- Holds an air cylinder's end cap to its barrel and, from the same spot, gives the customer's M6 mounting bolt its thread.
- Measured from the cap's mounting face: a 9.5 mm hole runs to a seat at 27, then 6.6 mm through to the barrel's face at 33. There an M6 hole is tapped 18 deep in aluminium.
- The customer needs 16 mm of M6 thread, entered from the mounting face. Nothing may stand above that face.
- The only access for tightening is from the mounting face, with a common hand tool.
- Load: 1.25 kN per screw when the piston hits its stop. The mounting bolt is tightened to 5 N m, and must not loosen this screw when it is undone.
- Damp halls.
- Each cylinder takes eight, so 160,000 a year.

At this number the screw is cold-headed from 23MnB4, its thread rolled, its head drilled and tapped, then hardened to 8.8 and zinc-plated.

The head is a 9 mm column, 26.5 mm long, so it ends 0.5 mm below the mounting face. Its hexagon socket is 6.1 mm across flats: a 6 mm key turns it, and an M6 bolt passes through it to the thread below. That thread is 16 mm long and leaves a 1.5 mm wall.

The 22 mm shank crosses 6 mm of cap and enters the barrel by 16, over 2.5 diameters, which suits aluminium. I tighten it to 7 N m, above the mounting bolt's 5, with threadlocker on the shank's thread. That clamps with 7/(0.2 × 0.006) = 5.8 kN against the 1.25 kN load, or 290 MPa on the thread's 20 mm². A 0.2 mm radius eases the corner under the head.

The model, in OpenSCAD:

```openscad
// Cap screw. z = 0 under the head, which has a key socket and the ISO 15552 mounting thread. Tightened to 7 N m.

$fn = 96;
eps = 0.01;

SCREW_D = 6;
SCREW_PITCH = 1;
SCREW_CORE = SCREW_D - SCREW_PITCH;
MOUNT_THREAD = 16;
EDGE = 0.5;
BREAK = 0.3;
HEAD_SEAT = 27;
HEAD_D = 9;
SOCKET_AF = 6.1;
SOCKET_MOUTH = 7.4;
HEAD_L = HEAD_SEAT - 0.5;
HEAD_R = 0.2;
SOCKET_DEPTH = 3.5;
HEAD_DRILLED = 22;
SHANK_L = 22;
HEAD_TAPPED = SOCKET_DEPTH + MOUNT_THREAD;

// Blind tapped hole, down from z = 0.
module tapped_hole(d, core, thread, drilled) {
    point = core / 2 / tan(59);
    rotate_extrude()
        polygon([
            [0, eps], [d / 2, eps], [d / 2, -thread], [core / 2, -thread],
            [core / 2, -drilled], [0, -drilled - point]
        ]);
}

module body() {
    rotate_extrude()
        polygon(concat(
            [[0, -SHANK_L], [(SCREW_CORE - EDGE) / 2, -SHANK_L], [SCREW_D / 2, SCREW_PITCH - SHANK_L]],
            // fillet under the head
            [for (a = [180:-10:90]) [SCREW_D / 2 + HEAD_R + HEAD_R * cos(a), -HEAD_R + HEAD_R * sin(a)]],
            [[HEAD_D / 2, 0], [HEAD_D / 2, HEAD_L - BREAK], [HEAD_D / 2 - BREAK, HEAD_L], [0, HEAD_L]]
        ));
}

module key_socket() {
    translate([0, 0, -SOCKET_DEPTH])
        cylinder(r = SOCKET_AF / 2 / cos(30), h = SOCKET_DEPTH + eps, $fn = 6);

    // 90 degree countersink
    sink = (SOCKET_MOUTH - SCREW_CORE) / 2;
    translate([0, 0, -sink])
        cylinder(r1 = SCREW_CORE / 2, r2 = SOCKET_MOUTH / 2 + eps, h = sink + eps);
}

difference() {
    body();
    translate([0, 0, HEAD_L]) {
        tapped_hole(SCREW_D, SCREW_CORE, HEAD_TAPPED, HEAD_DRILLED);
        key_socket();
    }
}
```
